This member carries the side cutter's mast out from a lift platform. Take the platform's middle as datum, x toward the hedge.

- Platform: 200 mm square, 3 mm sheet. M5 screws come up from below at x = −80 and 88, on lines y = 15 and y = 35.
- Mast: 20 mm square, its face at x = 290, centred on y = 15. Corner brackets hold it above and below, each with an M5 screw 18 mm from that face.
- The cutter's 5 mm lead runs along the back and must be held out to x = −132, where it drops clear of the lift.

Loads: a hand presses on the mast with 150 N downward, and a branch pulls the blade back with 40 N, up to 300 mm below. Used outdoors. Positions may need adjusting at assembly. 20 a year.

Slotted profile suits a part that must be adjustable and carry screws on several faces: slot nuts take platform, brackets and cable clips without a single drilled hole. At 20 a year it only needs sawing from stock.

I lay a 20 x 40 section flat. Its two lower slots are 20 mm apart and match the two screw lines. That spacing also resists the twist from the branch, 40 N x 0.3 m = 12 N m, which one row of screws would hold poorly.

Bending is mild. From the platform's edge to the mast's axis is 200 mm, so the hand gives 30 N m; over a section modulus of about 1.27 cm³ that is 24 MPa.

The length is 430 mm: from the mast's face to x = −140, just past the last point where the lead is held.

The part in build123d (millimetres):

```python
"""Beam, lying flat along x. The origin is the middle of its end away from the hedge: x = -140, y = 25 from the platform's middle, 10 above the platform's top."""

from build123d import *

CLEAR = {3: 3.4, 4: 4.5, 5: 5.5}  # clearance holes
CELL, SLOT_OPEN, SLOT_LIP, SLOT_WIDE, SLOT_WALL, SLOT_DEEP, CORE_HOLE, PROFILE_R = 20, 6.2, 1.6, 11, 3.4, 6.1, 4.2, 1.5
BEAM_L = 430
CARRIER_BORE = 9.2
CARRIER_SUNK = 7


def profile_section(cells):
    """A slotted profile 20 x 20 or 40 x 20, its long side along x."""
    half, floor = CELL / 2, SLOT_WIDE / 2 - (SLOT_DEEP - SLOT_WALL)
    side = [(SLOT_OPEN / 2, half), (SLOT_OPEN / 2, half - SLOT_LIP), (SLOT_WIDE / 2, half - SLOT_LIP), (SLOT_WIDE / 2, half - SLOT_WALL), (floor, half - SLOT_DEEP)]
    slot = [(-x, y) for x, y in side] + side[::-1]
    with BuildSketch() as section:
        RectangleRounded(cells * CELL, CELL, PROFILE_R)
        for k in range(cells):
            with Locations(((k - (cells - 1) / 2) * CELL, 0)):
                Circle(CORE_HOLE / 2, mode=Mode.SUBTRACT)
                for turn in [0, 180] + [90] * (k == 0) + [270] * (k == cells - 1):
                    Polygon(*slot, align=None, rotation=turn, mode=Mode.SUBTRACT)
        if cells == 2:
            quarter = [(SLOT_DEEP, floor), (half - SLOT_WIDE / 2 - 1.7, SLOT_DEEP), (half - SLOT_WIDE / 2 - 1.7, half - 1.8)]
            upper = quarter + [(-x, y) for x, y in quarter[::-1]]
            Polygon(*upper, *[(-x, -y) for x, y in upper], align=None, mode=Mode.SUBTRACT)
    return section.sketch


cells = 2
length = BEAM_L
holes = ()
cross_holes = ()
sunk_holes = ()

with BuildPart() as bar:
    extrude(Plane.YZ * profile_section(cells), amount=length, dir=(1, 0, 0))
    for place in [*(Pos(x, 0) for x in holes), *(Location((x, 0, 0), (90, 0, 0)) for x in cross_holes)]:
        with Locations(place):
            Cylinder(CLEAR[5] / 2, CELL, mode=Mode.SUBTRACT)
    for x in sunk_holes:
        with Locations((x, 0, CELL / 2)):
            CounterBoreHole(CLEAR[5] / 2, CARRIER_BORE / 2, CARRIER_SUNK)

result = bar.part
```
